- Job: joins a thin water hose to a stainless fitting on a probe positioner, so that the hose can be changed by hand.
- Fitting: a round body 6 mm across with a radial socket, 3.6 mm in diameter and 1.6 mm deep, flat at the bottom, with a 1 mm duct in its middle.
- Hose: FEP, 2.5 mm outside and 1.5 mm inside, pushed on warm.
- Nut: threaded M5 x 0.5 for 7.5 mm. Its 2.65 mm eye begins with an edge 8.75 mm from the open end and must pinch the hose there. Tightened, the nut stands 2.1 mm off the fitting and can go 1.5 mm further.
- Distilled water at up to 1.5 bar; the circuit is evacuated before filling. Any leak shows as drift at the needle.
- Only light pulls from the hose.
- Quantity: 600 a year, three for each instrument.

One end is permanent and the other is opened by hand, so this is a braze spigot with a barbed hose tail. It is turned from 304, which brazes well and doesn't rust in water.

The spigot is 3.52 mm across, for a 0.04 mm braze gap all round. At 1.7 mm long it rests on the socket's floor, and the shoulder stays 0.1 mm off the round body, where it would touch only along a line.

The M5 x 0.5 thread runs from 1 to 8 mm. The hose slides over the barb and stops against the thread's end. The barb is 2.2 mm across at 10 mm and tapers to 1.5 mm, the hose's own bore, at 12.5 mm. The nut's edge comes to 10.75 mm, on the taper, so tightening wedges the hose harder.

The bore is 1 mm at the barb, which leaves 0.4 mm of wall in the 1.8 mm neck. From the foot it is drilled 1.5 mm, so only the last 6 mm needs the thin drill.

The model, in CadQuery:

```python
"""Nipple. Heights count from its shoulder, z = 0, which stays 0.1 mm off the fitting's round body."""

import cadquery as cq

DUCT_D = 1.5
BRAZE_GAP = 0.08
NIPPLE_SOCKET = 3.6
NIPPLE_SPIGOT = 1.7
NIPPLE_THREAD = (1, 8)
NIPPLE_L, NIPPLE_BORE, NIPPLE_ROOT, NIPPLE_DUCT = 12.5, 1, 4.3, 6.5
BARB_D, BARB_NECK = 2.2, (1.8, NIPPLE_THREAD[1], 10)  # the warmed hose is pushed over the barb to the thread's end


def turned(*steps):
    """Revolves (diameter, z) points about the z axis."""
    points = [(0, steps[0][1]), *[(d / 2, z) for d, z in steps], (0, steps[-1][1])]
    return cq.Workplane("XZ").polyline(points).close().revolve(360, (0, 0, 0), (0, 1, 0))


def hose_tail(*foot):
    """On these points stand the thread for the union nut and the barbed cone for the hose."""
    (start, end), root, bottom = NIPPLE_THREAD, NIPPLE_ROOT, foot[0][1]
    neck_d, neck_start, neck_end = BARB_NECK
    return (
        turned(
            *foot,
            (root, 0),
            (root, start),
            (5, start),
            (5, end - 0.4),
            (root, end),
            (neck_d, neck_start),
            (neck_d, neck_end),
            (BARB_D, neck_end),
            (1.5, NIPPLE_L),
        )
        .faces(">Z")
        .workplane()
        .hole(NIPPLE_BORE)
        .faces("<Z")
        .workplane()
        .hole(DUCT_D, NIPPLE_DUCT - bottom)
    )


nipple = hose_tail((NIPPLE_SOCKET - BRAZE_GAP, -NIPPLE_SPIGOT), (NIPPLE_SOCKET - BRAZE_GAP, 0))

result = nipple
```
